This panel closes the control bay of a countertop oven and carries all the controls. The bay's face is 800 × 328 mm.

Positions are x from the middle and height from the bottom edge, in mm.
- M4 nuts in the welded bay, up to 0.7 off: x = ±126 and ±381 at heights 9 and 319; x = ±391 at 164.
- Two 120 mm fans at x = ±250, height 235; M4 screws on a 105 square, which also hold a wire finger guard on the face over each air hole.
- Temperature controller at (−222, 94); its sheet asks for a 92 to 92.8 square opening.
- Snap-in rockers at x = −72 and 23, height 94, for openings of 22 × 28.5.
- Two regulators with M10 bushes at x = 108 and 220, height 94.
- Speed controller at (343, 90), body 52 × 80, M4 screws 90 apart vertically.
- A glued control film, 576 × 143, centred at height 88.5.
- A bought M6 earth stud, welded to the back after cutting, at (−340, 150). Its wire keeps the panel earthed when the screws are out.

Staff press and wipe it all day. It comes off for service. 600 a year.

Every feature here is a hole, and a film has to lie flat on the face, so the panel stays a flat blank with no bends. The bay behind it supplies the stiffness through ten screws. Laser cutting suits 600 a year and lets a cut-out change when a control does.

I use 1.21 mm grade 430 stainless. It wipes clean, and it is firm enough for snap-in rockers and for two fans hung from it.

The ten fixing holes are 5.5 mm for M4 screws. That gives 0.75 mm each way, which covers the scatter of the welded bay, and an 8 mm screw head still covers the hole.

The openings follow the units' sheets: 92.3 mm square for the controller, 53 × 81 mm for the speed unit, 10.4 mm for the regulators. The fans get 104 mm air holes. The narrowest web is 2.25 mm, between the speed unit's opening and its screw holes. That is nearly twice the sheet's thickness, so it cuts cleanly.

The model, in FreeCAD:

```python
"""Front panel, seen from the front.

y is the height above the counter. The bottom edge is at y = 30, so heights from that edge are 30 less.
"""

import FreeCAD as App
import Part
from FreeCAD import Vector

HEAVY = 1.21
CLEAR = 4.5
BODY_L, BOTTOM, TOP = 800, 30, 358
SCREW_EDGE, SCREW_XS = 9, (-381, -126, 126, 381)
FAN_XS, FAN_Z, FAN = (-250, 250), 265, (120, 38, 105, 5)  # frame, depth, screw square and flange of a 120 mm fan
FAN_HOLE = 104
CONTROL_Z = 124
CONTROLLER_X, CONTROLLER_CUT = -222, 92.3  # 96 x 96 DIN 43700 case
ROCKER_XS, ROCKER_CUT = (-72, 23), (22, 28.5)
DIAL_XS = (108, 220)
SPEED_AT = (343, 120)
SPEED_CUT = (53, 81)
SPEED_SCREWS = 90
SIDES = (-1, 1)
SILL_SCREWS, HEAD_SCREWS = ([(x, z) for x in SCREW_XS] for z in (BOTTOM + SCREW_EDGE, TOP - SCREW_EDGE))
END_SCREWS = [(s * (BODY_L / 2 - SCREW_EDGE), (BOTTOM + TOP) / 2) for s in SIDES]
PANEL_SCREWS = SILL_SCREWS + HEAD_SCREWS + END_SCREWS
SPEED_HOLES = [(SPEED_AT[0], SPEED_AT[1] + s * SPEED_SCREWS / 2) for s in SIDES]


def square_of(pitch, x=0, y=0):
    return [(x + i * pitch / 2, y + j * pitch / 2) for i in SIDES for j in SIDES]


def windows(points, width, height):
    return [Part.makeBox(width, height, HEAVY + 2, Vector(x - width / 2, y - height / 2, -1)) for x, y in points]


def holes(points, diameter):
    return [Part.makeCylinder(diameter / 2, HEAVY + 2, Vector(x, y, -1)) for x, y in points]


panel = Part.makeBox(BODY_L, TOP - BOTTOM, HEAVY, Vector(-BODY_L / 2, BOTTOM, 0))
panel = panel.makeFillet(2, [e for e in panel.Edges if e.BoundBox.ZLength > HEAVY / 2])

cuts = (
    windows([(CONTROLLER_X, CONTROL_Z)], CONTROLLER_CUT, CONTROLLER_CUT)
    + windows([(x, CONTROL_Z) for x in ROCKER_XS], *ROCKER_CUT)
    + windows([SPEED_AT], *SPEED_CUT)
    + holes([(x, CONTROL_Z) for x in DIAL_XS], 10.4)
    + holes([(x, FAN_Z) for x in FAN_XS], FAN_HOLE)
    + holes(SPEED_HOLES + [p for x in FAN_XS for p in square_of(FAN[2], x, FAN_Z)], CLEAR)
    + holes(PANEL_SCREWS, 5.5)  # wide, for the scatter of the welded bay
)

result = panel.cut(cuts)
Part.show(result)
```
